At the top of each bay of a waste grab a hydraulic cylinder pushes up against a pin with 141 kN, again and again for a million cycles, and this part carries that thrust from the pin's two bosses into the body. The bosses are 90 mm across and reach inward from two cheeks 200 mm apart, leaving 52 mm between them for the cylinder's eye, which is 40 mm thick and 58 mm in radius. A head flange lies 144 mm above the pin's axis, the thrust leans between 16° and 21° from upright as the cylinder swings, and 240 parts are needed a year.

Without support each boss is a cantilever that bends its cheek at every stroke. A plate standing on both bosses and reaching both cheeks and the flange takes the thrust directly. I lean it 20°, which stays within about 4° of the cylinder's line throughout its swing.

It is 30 mm S355, plasma cut, 200 mm wide and 100 mm high. The eye rises past the tops of the bosses, so an arch of 70 mm diameter is cut over it, leaving 35 mm above the eye and, under the bevelled top edge, 38 to 52 mm of plate over the arch. About 55 mm of edge remains on each boss: 70,500 N / (55 × 30) = 43 MPa if spread evenly.

The four corners are cut back 12 mm to clear the welds that cross there. The top edge is bevelled for a full weld. Because the plate leans, a square edge would open a groove under the flange too, but only of 20°: 30 × sin 20° = 10 mm wide at the mouth, 30 mm deep and shut at the root, where a welding torch can't reach. So I have the edge cut with the plasma torch tilted 25°, which opens the groove to 45°, and stop it 3 mm short of the flange for a root gap. The plate now fits only one way round, with its bevel facing the grab's middle.

The part in OpenSCAD (millimetres):

```openscad
// Boss brace. x runs across the bay, y away from the top pin. Its top edge is bevelled for a full weld under the head flange; the bevel faces the grab's middle.

$fn = 96;

HINGE_R = 625;
ROD_PIN = [150, 295];
EYE_BOSS_D = 90;
// spans a bay in line with the cylinder, and takes its thrust from both top bosses
BRACE_T = 30;
BRACE_SNIPE = 12;
BRACE_LEAN = 20;
// angle and root gap of the weld under the head flange; the lean alone opens only 20 degrees
BRACE_GROOVE = 45;
BRACE_GAP = 3;
// the brace's opening over the cylinder's eye
ARCH_D = 70;
ARCH_AT = 58;
CYLINDER_L = 880;
LEAN = 16;
BAY_W = 200;
HEAD_Z = 1285;
eps = 0.1;

function polar(r, angle, about = [0, 0]) = about + r * [cos(angle), sin(angle)];

// The corners of an outline's right half, and their mirror images.
function both_sides(corners) = concat(
    corners,
    [for (i = [len(corners) - 1 : -1 : 0]) [-corners[i][0], corners[i][1]]]
);

ROD_PIN_AT = [HINGE_R + ROD_PIN[0], ROD_PIN[1]];
TOP_PIN = polar(CYLINDER_L, 90 + LEAN, ROD_PIN_AT);

half = BAY_W / 2;
low = EYE_BOSS_D / 2;
high = (HEAD_Z - BRACE_GAP - TOP_PIN[1] - BRACE_T / 2 * sin(BRACE_LEAN)) / cos(BRACE_LEAN);
root = [high, BRACE_T];  // of the weld groove, as [y, z]
groove_angle = BRACE_LEAN - BRACE_GROOVE - 90;

// The top edge stands eps proud, for the bevel to trim to its root.
module profile() {
    difference() {
        polygon(both_sides([
            [half - BRACE_SNIPE, low],
            [half, low + BRACE_SNIPE],
            [half, high - BRACE_SNIPE],
            [half - BRACE_SNIPE - eps, high + eps]
        ]));
        translate([0, ARCH_AT]) circle(d = ARCH_D);
    }
}

module bevel() {
    rotate([90, 0, 90])
        linear_extrude(2 * BAY_W, center = true)
            polygon([
                polar(-BRACE_T, groove_angle, root),
                polar(2 * BRACE_T, groove_angle, root),
                [2 * high, 0]
            ]);
}

difference() {
    linear_extrude(BRACE_T) profile();
    bevel();
}
```
